A laboratory freezer rolls on four castors and stands on two levelling feet at the front. Under its machinery lies a 3 mm steel pan, too thin to carry them alone. Design the bar that stiffens the pan. One design serves front and back; the back bar is turned by half a turn.

Datum: the machine's centre line and the line through the two castor stems; "ahead" is towards the nearer end of the machine.
- Castor stems M12 at x = ±295.
- Levelling feet, stud M10, at x = ±200, 26 mm ahead.
- At the back also a tank's M8 stud at x = 230 in the turned bar's own axes, 2 mm behind the line.
- The pan is flat for 682 mm across. Its side walls, at x = ±347, bring in the weight.
- Condenser plates stand on the pan from 23 mm ahead onwards, at x = −253 to −228 and 58 to 83.
- Each foot carries up to 1,400 N.
- 4,000 a year.

The feet set the thickness, since they stand 147 mm inside the walls that bring the weight. The bending moment is 1,400 × 147 = 206 N·m. An 80 × 10 mm section sees 206,000 / 1,333 = 154 MPa, without counting the pan. At 8 mm it would be 241 MPa, above the yield of S235.

The front edge has to stop 20 mm ahead of the castor line, clear of the condenser plates, yet the feet lie 26 mm ahead. So the bar stays straight and two lugs, 28 mm wide, reach out to the feet. Their holes are tapped M10, so the feet screw up and down in the bar itself.

The castor holes are 12.5 mm and the tank's hole is 10 mm. Every bar has all of them, which saves a second part. At 680 mm long it lies between the pan's bends. It is laser cut from plate, tapped, welded to the pan and coated with it.

The model, in OpenSCAD:

```openscad
// Cross bar. The origin is the middle of its underside; the castor line lies at y = -20, and "ahead" is -y.

$fn = 96;

CROSS_BAR = [680, 80, 10];
CROSS_BAR_Y = [126, 720];
CASTOR_AT = [295, -20];
LEVELLER_AT = [200, -46];
TANK_AT = [-230, 738];

eps = 0.01;

w = CROSS_BAR[0];
d = CROSS_BAR[1];
t = CROSS_BAR[2];

module holes(places, d) {
    for (p = places)
        translate([p[0], p[1], -eps])
            cylinder(d = d, h = t + 2 * eps);
}

module rounded(size, r) {
    offset(r = r) offset(delta = -r) square(size);
}

// The bar with a lug around each leveller, rounded by 5 where they meet.
module outline() {
    lug = 14;
    low = LEVELLER_AT[1] - lug;
    offset(r = -5) offset(delta = 5) {
        translate([-w / 2, -d / 2]) rounded([w, d], 3);
        for (at = [-LEVELLER_AT[0], LEVELLER_AT[0]])
            translate([at - lug, low]) rounded([2 * lug, -low], 10);
    }
}

difference() {
    linear_extrude(t) outline();
    for (hole = [[CASTOR_AT, 12.5], [LEVELLER_AT, 10]]) {
        x = hole[0][0];
        y = hole[0][1];
        holes([[-x, y], [x, y]], hole[1]);
    }
    holes([[-TANK_AT[0], CROSS_BAR_Y[1] - TANK_AT[1]]], 10);
}
```
